This ring closes the front of a hand vacuum pump's piston: a floating seal lands on it during the pull, and it is also the forward stop. Distances run forward from the shelf of the ring behind, which has a 9.9 mm socket, 6 mm deep. The seal's rear seat is at 13.5 mm; the seal is 2 mm thick with a 12.5 mm hole and must float 1 mm. The cylinder's end wall is at 20.5 mm, with a 26.7 mm bore and, in its middle, a rubber inlet up to 12 mm across that stands 1.5 mm proud and must not be struck. A 2.9 × 13 screw, its head 5.5 mm across and 2.4 mm high, clamps the ring to the rod, over an O-ring of 4 × 1.5, and carries up to 200 N. Air must still reach the inlet at rest. We need 30,000 a year.

Seat, stop and clamp fit in one small acetal moulding, parted at its rim so that no flash lies on the seal's seat.

A pin, 9.6 mm at its end, passes through the seal into the socket. The flange's back lies at 16.5 mm, which gives the 2 mm seal its 1 mm of float. The flange is 23 mm across, wide enough to back the seal and clear of the bore.

A 2 mm high rim round the flange meets the end wall first and keeps the flange 0.5 mm off the rubber inlet. Three airways, 2.5 mm wide and 1.2 mm deep, keep the space outside the rim open to the inlet at rest.

The screw's head sits deep in a 6.2 mm well, on a 2 mm floor. At 200 N the floor shears at 200 / (π × 5.5 × 2) = 6 MPa, which acetal bears easily. The floor's underside also presses the O-ring.

The part in CadQuery (millimetres):

```python
"""Front piston ring. Z runs forward, and the shelf that the brief measures from, where the pin ends, is at z = 44."""

from math import radians, tan
import cadquery as cq

DRAFT = 1  # degrees
BORE_DRAFT = 0.55  # the pin and the screw's well
SCREW_D = 2.9
BORE_END = 64.5
PISTON_FRONT = BORE_END - 2
RING_T = 2
FRONT_RING_D = 23
NOTCHES = 3
AIRWAY_W = 2.5
AIRWAY_DEPTH = 1.2
PIN_D = 9.6
WELL_D = 6.2
PIN_END = 44


def section(*corners):
    """Half of a round piece's section, from corners (r, z) or (r, z, radius)."""
    points = [c[:2] for c in corners]
    sketch = cq.Sketch().polygon(points + points[:1])
    for r, z, radius in (c for c in corners if len(c) > 2):
        sketch = sketch.reset().vertices(cq.selectors.NearestToPointSelector((r, z, 0))).fillet(radius)
    return sketch.reset()


def taper(length, angle=DRAFT):
    return length * tan(radians(angle))


seat, hole, rim = PISTON_FRONT - RING_T, SCREW_D / 2 + 0.15, FRONT_RING_D / 2
profile = section(
    (hole, PIN_END),
    (PIN_D / 2, PIN_END),
    (PIN_D / 2 + taper(seat - PIN_END, BORE_DRAFT), seat, 0.5),
    (rim, seat),
    (rim, PISTON_FRONT),
    (rim - 0.1, BORE_END, 0.4),
    (rim - 1.7, BORE_END),
    (rim - 1.8, PISTON_FRONT, 0.5),
    (WELL_D / 2 + taper(seat - PIN_END, BORE_DRAFT), PISTON_FRONT, 0.8),
    (WELL_D / 2, PIN_END + RING_T),
    (hole, PIN_END + RING_T),
)
ring = cq.Workplane("XZ").placeSketch(profile).revolve(360, (0, 0, 0), (0, 1, 0))

# The rim stops the piston short of the rubber inlet; its airways stay open against the cylinder's end wall
airways = (
    cq.Workplane("XY", origin=(0, 0, BORE_END - AIRWAY_DEPTH))
    .polarArray(rim, 180, 360, NOTCHES)
    .rect(rim / 2, AIRWAY_W)
    .extrude(RING_T, taper=-10)
)

result = ring.cut(airways)
```
